The flight battery of a small quadcopter slides into a tunnel until it meets an end wall. In a nose-first bump it runs into that wall, and a lithium pouch must not be dented.

What this part has to do:

- lie between wall and battery, and stay on the wall when the battery is changed;
- fit a flat wall 11.4 mm wide at its narrowest, between a floor and a roof 7.3 mm apart;
- meet the battery's end, up to 12 × 6.5 mm with rounded edges;
- stop 6.8 g from 1 m/s;
- take up no more than 1.2 mm of the tunnel's length.

One goes into each craft, 20,000 a year.

Stopping 6.8 g from 1 m/s takes ½ × 0.0068 × 1² = 3.4 mJ. Spread over half a millimetre of travel that is about 7 N, so 1 mm of foam can do it if nearly the whole end of the battery lands on it.

The pad is therefore nearly as large as the wall, 11 × 6.4 mm. About 60 mm² then carries the 7 N at 0.1 MPa, with no hard edge for the pouch to find. It leaves 0.2 mm or more at each side and 0.45 mm above and below, so it can be stuck on by hand without riding up on floor or roof.

It is cut from self-adhesive foam sheet on a steel-rule die. The corners have a 1 mm radius, which leaves no sharp tip to peel as batteries come and go.

The part in build123d (millimetres):

```python
"""Battery pad."""

from build123d import *

PAD = (11, 6.4, 1)  # foam on the tunnel's end wall: width, height, thickness
PAD_R = 1

with BuildPart() as pad:
    with BuildSketch():
        RectangleRounded(PAD[0], PAD[1], PAD_R)
    extrude(amount=PAD[2])

result = pad.part
```
